Lid and keypad face of a small floor robot for schools, 20,000 a year. Heights are from the seam with the shell below; plan positions from the marker in the centre, front toward -y.
- Shell at the seam: 119.6 square with R21 corners and side recesses for the wheels, 54.4 long, which leave a waist 79.6 wide; wall 2 thick.
- Six key caps, 12.5 square with 15 mm flanges, at (0, -21), (21, 0), (0, 21), (-21, 0), (-21, 21) and (21, 21). They must not pull out.
- Circuit board, upper face at -7, screw holes at (±21, -21), (±10.5, 10.5) and (±17, 34).
- Four towers of the lower shell end at -9, at (±42, ±48), with 2.6 mm screws from below.
- Marker 7.5 across, in a loose tube 10 across whose end is at +1.
- Children press, lean on and drop it (850 mm). The face is seen all day and must show no screws.

The face has to stay clean, so every fixing hangs from the underside. I mould the lid in white ABS, 2 mm thick, with a fine spark texture, about Ra 1.6 µm, in the cavity for the face and all bosses in the core. The bosses are 1.9 mm thick at the root, well over the 1.2 mm or so that keeps a 2 mm plate free of sink marks. A polished face would show a dimple over each of the ten; the texture hides shallow ones. It has no side openings and needs no slides.

The key openings are 13 mm square: 0.25 mm of play round each cap, and 1 mm of cover over its flange on every side. Six openings weaken the plate, so two ribs 2.5 mm deep run from front to back between the columns of keys.

Six bosses end on the board and set its height. The four shell bosses stop 0.15 mm short of their towers, so the screws pull the seam shut before the bosses meet.

A collar round the centre takes the tube's end. Its mouth is flared, because the assembler closes the lid without seeing the tube. Above it, the marker's hole is countersunk to 9.4 mm to guide a child's hand.

The model, in build123d:

```python
"""Top. Heights here count from the floor: the brief's seam is at BAND_Z, and SEAM_Z is a lower joint of the shell, where the draft of its walls begins."""

import math
from build123d import *

BODY = 120
CORNER_R = 21
WAIST = 80
RECESS_L = 54
LOBE_R = 4
RECESS_R = 3
SEAM_Z = 42.5
BAND_Z = 55
TOP_Z = 58.5
TOP_EDGE_R = 2.5
WALL = 2
DRAFT = 1
RIB = 1.4  # the two ribs are 0.3 thinner than this at the root
RIB_DRAFT = 0.6
LIP = 0.9  # step joints between the layers
LIP_H = 1.5
LIP_PLAY = 0.15
CEILING_Z = TOP_Z - WALL
SCREW_D = 2.6
PILOT_D = 2.1
BOSS_D = 5.5
DRAW = 0.15  # the shell bosses end this short, so that their screws pull the seam shut
TOWERS = [(x, y) for x in (-42, 42) for y in (-48, 48)]  # shell screws
TOWER_Z = 46
PEN_MOUTH_D = 9.4
TUBE_D = 10
TUBE_BORE = 7.8
COLLAR_D = 13
KEY_PITCH = 21
KEY_W = 12.5
KEY_R = 3
KEY_PLAY = 0.25
KEYS = {"forward": (0, -KEY_PITCH), "left": (KEY_PITCH, 0), "back": (0, KEY_PITCH), "right": (-KEY_PITCH, 0), "go": (-KEY_PITCH, KEY_PITCH), "stop": (KEY_PITCH, KEY_PITCH)}
BOARD_TOP = 48
BOARD_SCREWS = [(side * x, y) for x, y in ((21, -21), (10.5, 10.5), (17, 34)) for side in (-1, 1)]
SUBTRACT = Mode.SUBTRACT


def lean(height, draft=DRAFT):
    """How far a drafted wall leans over a height."""
    return height * math.tan(math.radians(draft))


def plan(inset=0):
    """The H outline at SEAM_Z, or one that lies inset from it."""
    with BuildSketch() as outline:
        RectangleRounded(BODY - 2 * inset, BODY - 2 * inset, CORNER_R - inset)
        with Locations((WAIST / 2 + BODY / 2, 0), (-WAIST / 2 - BODY / 2, 0)):
            RectangleRounded(BODY + 2 * inset, RECESS_L + 2 * inset, RECESS_R + inset, mode=SUBTRACT)
        lobes = [v for v in outline.vertices() if abs(v.X) > BODY / 2 - inset - 0.01 and abs(v.Y) < RECESS_L / 2 + inset + 0.01]
        fillet(lobes, max(LOBE_R - inset, 0.6))
    return outline.sketch


def discs(d, at=((0, 0),)):
    with BuildSketch() as sketch:
        with Locations(*at):
            Circle(d / 2)
    return sketch.sketch


def pads(w, h, r=0, at=((0, 0),), angle=0):
    with BuildSketch() as sketch:
        with Locations(*at):
            RectangleRounded(w, h, r, rotation=angle) if r else Rectangle(w, h, rotation=angle)
    return sketch.sketch


def prism(sketch, start, end, draft=0, on=Plane.XY):
    """A sketch extruded from one height over a plane to another; with draft it narrows on the way."""
    neutral = Plane(on.offset(start).origin, z_dir=on.z_dir * (end - start))
    solids = extrude(on.offset(start) * sketch, abs(end - start), dir=neutral.z_dir, mode=Mode.PRIVATE).solids()
    if draft:
        solids = [solid.draft([face for face in solid.faces() if abs(face.normal_at().dot(on.z_dir)) < 0.5], neutral, draft) for solid in solids]
    return Part(solids)


def pull(sketch, start, end, draft=0, on=Plane.XY, mode=Mode.ADD):
    """Adds such an extrusion to the piece that is being built, or cuts it from it."""
    add(prism(sketch, start, end, draft, on), mode=mode)


def pilots(places, start, end):
    """Cuts pilot holes for the screws, each with a lead-in."""
    pull(discs(PILOT_D, places), start, end, RIB_DRAFT, mode=SUBTRACT)
    pull(discs(SCREW_D + 0.1, places), start, start + math.copysign(0.4, end - start), 45, mode=SUBTRACT)


edge = lean(BAND_Z - SEAM_Z)
lip = edge + WALL + LIP_PLAY
with BuildPart() as top:
    pull(plan(edge), BAND_Z, TOP_Z, DRAFT)
    fillet(top.edges().group_by(Axis.Z)[-1], TOP_EDGE_R)
    pull(plan(lip), BAND_Z, BAND_Z - LIP_H, DRAFT)
    pull(plan(lip + LIP + 0.1), BAND_Z - LIP_H, CEILING_Z, DRAFT, mode=SUBTRACT)
    pull(pads(KEY_W + 2 * KEY_PLAY, KEY_W + 2 * KEY_PLAY, KEY_R + KEY_PLAY, KEYS.values()), CEILING_Z, TOP_Z, mode=SUBTRACT)

    # ribs between the keys, bosses for the shell and the board
    pull(pads(RIB - 0.3, BODY - 4 * WALL - 10, 0, [(x * KEY_PITCH / 2, 0) for x in (-1, 1)]), CEILING_Z, CEILING_Z - 2.5, RIB_DRAFT)
    for places, end in ((TOWERS, TOWER_Z + DRAW), (BOARD_SCREWS, BOARD_TOP)):
        pull(discs(BOSS_D + 0.2, places), CEILING_Z, end, RIB_DRAFT)
        pilots(places, end, CEILING_Z)

    # pen hole, and the collar that takes the tube
    pull(discs(COLLAR_D), CEILING_Z, CEILING_Z - 4.5, DRAFT)
    pull(discs(TUBE_D + 0.3), CEILING_Z - 4.5, CEILING_Z, DRAFT, mode=SUBTRACT)
    pull(discs(COLLAR_D - 1), CEILING_Z - 4.5, CEILING_Z - 2.5, 25, mode=SUBTRACT)  # finds the tube as the shell closes
    with Locations((0, 0, TOP_Z)):
        CounterSinkHole(TUBE_BORE / 2 + 0.1, PEN_MOUTH_D / 2, WALL, 70)

result = top.part
```
